A fume hood of about 12 kg stands on a sheet-metal tower and must come off for service. We need the piece that closes the hood's underside, locates it on the tower and lets it be fastened from outside.

Coordinates: x from the station's left side, y from the door plane, z from the floor.

- Tower: inner faces at y 281.2, y 848.8 and x 173.8; inside bend radius 1.2; top edge at z 1,191.4.
- Hood: lower edge at z 1,192, same inner faces. A removable cover's inner face is at x 1.2.
- M4 screws come through the tower at z 1,180: x 152 in front, x 152 and 25 at the rear.
- Hoses rise through a grommet for a Ø74 hole at (64, 325).

Warm, damp, some grease. 300 a year.

A shallow channel does all three jobs. Its web closes the hood at z 1,196, and its front and rear skirts hang 26 mm down. The hood's sheets overlap the top 4 mm of the skirts for welding; the rest plugs into the tower and locates the hood front to back. The tower is 567.6 mm wide inside, and with ordinary folding tolerances a channel of exactly that width can jam. This one therefore measures 567.0 mm over its skirts, which leaves 0.3 mm on each side; the welds and screws take up that gap.

The skirts hold clinch nuts in 5.4 mm holes, one in front and two at the rear, so the screws go in from outside with nothing to hold behind. The hood's 12 kg weigh about 118 N. The single front screw carries about half of that, 59 N, and one of the rear pair may carry as much, which 1.2 mm 304 takes easily.

The right-hand corners are notched by nearly 4 mm, because square skirt corners would foul the tower's inside bends. The left edge stops at x 5, 3.8 mm clear of the removable cover. That slot and the notches stay open, so the web is a floor and not a seal; the fumes run in a closed duct above it. The hose hole is 74 mm for the grommet. Laser-cutting and two bends make the piece.

The part in CadQuery (millimetres):

```python
"""Hood floor."""

import cadquery as cq

DEPTH = 850
X_LEFT = 175
Y_TOWER = 280
SKIN = 1.2
Y_INNER = DEPTH - SKIN
HOOD_WAY = (64, 325)
RISER_D = 74
Z_HOOD_FLOOR = 1196
PLAY = 0.3  # on each side, so that the skirts plug into the tower without jamming
HOOD_SCREW = (152, 1180)
HOOD_REAR_SCREWS = [HOOD_SCREW, (25, HOOD_SCREW[1])]
CLINCH_HOLE = 5.4

low, front, back = HOOD_SCREW[1] - 10, Y_TOWER + SKIN + PLAY, Y_INNER - PLAY

# Folded sheet: the floor with a skirt down at the front and the back
floor = (
    cq.Workplane("YZ", origin=(5, 0, 0))
    .polyline([
        (back, low),
        (back, Z_HOOD_FLOOR),
        (front, Z_HOOD_FLOOR),
        (front, low),
        (front + SKIN, low),
        (front + SKIN, Z_HOOD_FLOOR - SKIN),
        (back - SKIN, Z_HOOD_FLOOR - SKIN),
        (back - SKIN, low),
    ])
    .close()
    .extrude(X_LEFT - SKIN - 0.2 - 5)
    .edges("|X and >>Z[-2]").fillet(SKIN)
    .edges("|X and >Z").fillet(2 * SKIN)
)

# Notches at the two left corners
notches = (
    cq.Workplane("XY")
    .box(5, Y_TOWER + 5, Z_HOOD_FLOOR + 10, centered=False)
    .translate((X_LEFT - 5, 0, 0))
    .union(
        cq.Workplane("XY")
        .box(5, 5, Z_HOOD_FLOOR + 10, centered=False)
        .translate((X_LEFT - 5, DEPTH - 5, 0))
    )
)
floor = floor.cut(notches)

# Screw holes: one through both skirts, one through the back skirt only
floor = floor.cut(
    cq.Workplane("XZ").pushPoints([HOOD_SCREW]).circle(CLINCH_HOLE / 2).extrude(-DEPTH)
)
floor = floor.cut(
    cq.Workplane("XZ", origin=(0, DEPTH, 0))
    .pushPoints(HOOD_REAR_SCREWS[1:])
    .circle(CLINCH_HOLE / 2)
    .extrude(5)
)

# Way for the riser
floor = floor.cut(
    cq.Workplane("XY").pushPoints([HOOD_WAY]).circle(RISER_D / 2).extrude(Z_HOOD_FLOOR + 10)
)

result = floor
```
